Doors of an unheated-outside, frost-free-inside equipment room close against a metal stop on each jamb. A seal on the stop keeps out draught and rain.

- Datum: the jamb's edge at slab level. The stop's lip reaches 25 mm into the opening, is flat, and runs from 0 to 1944 mm up. Above it the head's stop goes on flush, with a like seal from 1948 mm up.
- The shut leaf covers the opening from 3 to 5 mm off the jamb, and from 10 mm above the slab. Its flat inner face then lies 6.0 mm in front of the lip.
- The leaf is thin sheet on foam and may be out of flat; the seal should still touch where the gap is 1.5 mm wider.
- One person closes the door by hand, with a single latch near the top, so the seal must yield easily.
- Sun, rain and -34 to 45 °C, for years. It must not freeze hard or stay flat.
- 240 lengths a year.

One hand has to press the leaf shut against this seal, so softness matters more than anything else. I use a hollow D section: its 2 mm side walls bend, where a solid strip would have to be crushed.

It is 8 mm high in a 6.0 mm gap. The shut leaf therefore presses it by 2 mm, a quarter of its height, and it still touches if the leaf stands 1.5 mm further off.

The base is flat and 14 mm wide, to be glued on the lip from 8 to 22 mm off the jamb. There it lies behind the leaf, at least 3 mm in from its side edge; only its lowest 10 mm stand free, below the leaf. The two corners toward the leaf are rounded to 4 mm.

The rubber is a sponge grade of EPDM; in a solid grade the same walls would press several times as hard. It stands sun and ozone and stays elastic down to -40 °C. The profile is extruded and simply cut to 1948 mm, so other lengths can come off the same coil. Cut to the stop's own 1944 mm, it would leave 4 mm open under the head's seal at each top corner. So it runs on over the head's stop, which lies flush, and the two seals butt.

The part in CadQuery (millimetres):

```python
"""Jamb stop gasket. A hollow D section, which the shut leaf squeezes by a quarter.
y runs up from the slab; x = 0 is the seal's middle, 15 mm off the jamb; z = 0 is the lip's face, with the leaf toward +z"""

import cadquery as cq

MID_SCREWS = (668, 1276, 1914)
JAMB_L = MID_SCREWS[0] + MID_SCREWS[1]
GASKET_W = 14
GASKET_H = 8
HEAD_SEAL_GAP = 4  # from the top of the jamb's stop up to the head's seal

length = JAMB_L + HEAD_SEAL_GAP  # butts on the head's seal
height = GASKET_H

hollow = (
    cq.Workplane("XZ", origin=(0, 0, height / 2))
    .rect(GASKET_W - 4, height - 3.5)
    .extrude(-length)
    .edges("|Y")
    .fillet(1.5)
)

result = (
    cq.Workplane("XZ")
    .rect(GASKET_W, height, centered=(True, False))
    .extrude(-length)
    .edges("|Y and >Z")
    .fillet(4)
    .cut(hollow)
)
```
